To know its output angle at switch-on, a robot joint compares the motor's angle with that of a second, geared magnet, and this part carries that magnet. A brass pinion on the motor shaft, 25 teeth, module 0.5, 25° pressure angle, drives it at 15.25 mm centre distance and up to 1,404 rpm. The two angles may come back to the same pair only once in 36 motor turns. It is held by a ball bearing of 3 mm bore and 3 mm width, inner ring 4.3 mm outside; from that bearing's rear face the pinion's teeth lie at 0.3 to 2 mm, and the magnet, 3 mm across and 1 mm thick, must end at 2 mm, on the axis. It carries no load and gets no grease. We need 1,000 a year.

The tooth count does the work here. With 36 teeth against 25 there is no common factor, so the pair of angles repeats after exactly 36 motor turns. It also gives the centre distance, 0.5 x (25 + 36) / 2 = 15.25 mm. The 36 turns show as wheel angles 10° apart, while 0.1 mm of play between the teeth is only 0.6°.

Acetal runs dry on brass and is easily turned and hobbed, and at this quantity that beats a mould. The wheel is 19 mm over the tips and 1.7 mm thick. A 4.3 mm collar lifts it 0.3 mm, so it touches only the bearing's inner ring.

The pivot is 3.05 mm, pressed into the 3 mm bore. In the rear face a 2.9 mm seat, 1 mm deep, grips the magnet flush. Pivot and tip circle are turned in one chucking, so that the teeth run true.

The model, in build123d:

```python
"""Encoder wheel."""

from collections import namedtuple
from math import acos, cos, degrees, pi, radians, sin, tan
from build123d import *

LEAD_IN = 0.3
EDGE = 0.2
PRESS = 0.05  # on the pivot's diameter; the magnet's seat has twice this
ROTOR_BEARING = (10, 15, 4, 11.4)  # 6700
WHEEL_BEARING = (3, 7, 3, 4.3)  # 683
Gear = namedtuple("Gear", "module teeth shift thinning pitch tip root")


def spur(module, teeth, shift, thinning):
    tip = module * (teeth + 2 + 2 * shift)
    return Gear(module, teeth, shift, thinning, module * teeth, tip, tip - 4.5 * module)


PRESSURE_ANGLE = 25
DOWEL_PROUD = 3
FLANGE_PROUD = 1
CAP_LENGTH = 6.5
BAND_LENGTH = 13.5
BODY_D = 96
HOUSING_LENGTH = 32.5
PLATE_LIP = 0.8
WHEEL = spur(0.5, 36, 0, 0.05)
ENCODER_FACE = 1.7
WHEEL_LIFT = 0.3
WHEEL_MAGNET = (3, 1)
FLANGE_Z = DOWEL_PROUD
CAP_Z = FLANGE_Z + FLANGE_PROUD
BAND_Z = CAP_Z + CAP_LENGTH
HOUSING_Z = BAND_Z + BAND_LENGTH
PLATE_Z = HOUSING_Z + HOUSING_LENGTH
HIGH_BEARING_Z = PLATE_Z + EDGE
PINION_Z = HIGH_BEARING_Z + ROTOR_BEARING[2]
WHEEL_Z = PINION_Z + PLATE_LIP
ENCODER_TOP = WHEEL_Z + WHEEL_LIFT + ENCODER_FACE
WHEEL_TOP = ENCODER_TOP - WHEEL_Z
WHEEL_OUTSIDE = [
    (WHEEL_BEARING[0] + PRESS, -WHEEL_BEARING[2], LEAD_IN), (WHEEL_BEARING[0] + PRESS, 0), (WHEEL_BEARING[3], 0),
    (WHEEL_BEARING[3], WHEEL_LIFT), (WHEEL.tip, WHEEL_LIFT, EDGE), (WHEEL.tip, WHEEL_TOP)]
WHEEL_INSIDE = [
    (0, -WHEEL_BEARING[2]), (0, WHEEL_TOP - WHEEL_MAGNET[1]), (WHEEL_MAGNET[0] - 2 * PRESS, WHEEL_TOP - WHEEL_MAGNET[1]),
    (WHEEL_MAGNET[0] - 2 * PRESS, WHEEL_TOP)]


def polar(radius, angle):
    return radius * cos(radians(angle)), radius * sin(radians(angle))


def half_section(outside, inside):
    """The face between two turned outlines, with their chamfers, to be revolved about Z."""
    corners = outside + inside[::-1]
    with BuildSketch(Plane.XZ) as section:
        Polygon(*[(d / 2, z) for d, z, *_ in corners], align=None)
        for d, z, size in (corner for corner in corners if len(corner) == 3):
            chamfer(section.vertices().sort_by_distance((d / 2, z, 0))[0], size)
    return section.sketch


def gear_outline(gear, tip_d, turn=0, crown=0):
    """Spur teeth out to tip_d, the first one on +X; each flank is two arcs through five points of the involute, and ends crown below a rounded tip."""
    pressure = radians(PRESSURE_ANGLE)
    base, root, tip = gear.pitch * cos(pressure) / 2, gear.root / 2, tip_d / 2
    at_base = (pi / 2 + 2 * gear.shift * tan(pressure) - gear.thinning / gear.module) / gear.teeth + tan(pressure) - pressure
    start = max(base, root)
    radii = [start + (tip - crown - start) * (k / 4) ** 2 for k in range(5)]
    flank = [(r, degrees(at_base - tan(acos(base / r)) + acos(base / r))) for r in radii]
    foot, land, pitch = flank[0][1], flank[-1][1], 360 / gear.teeth
    with BuildLine() as tooth:
        for side in (-1, 1):
            if root < base:
                Line(polar(root, side * foot), polar(base, side * foot))
            for stretch in (flank[:3], flank[2:]):
                ThreePointArc(*[polar(r, side * half) for r, half in stretch])
        ThreePointArc(polar(tip - crown, -land), (tip, 0), polar(tip - crown, land))
        CenterArc((0, 0), root, foot, pitch - 2 * foot)
    with BuildSketch() as outline:
        make_face([edge.rotate(Axis.Z, turn + k * pitch) for k in range(gear.teeth) for edge in tooth.edges()])
    return outline.sketch


gear = WHEEL
outside = WHEEL_OUTSIDE
inside = WHEEL_INSIDE

with BuildPart() as wheel:
    revolve(half_section(outside, inside), Axis.Z)
    extrude(gear_outline(gear, gear.tip + EDGE / 2), amount=BODY_D, dir=(0, 0, 1), both=True, mode=Mode.INTERSECT)

result = wheel.part
```
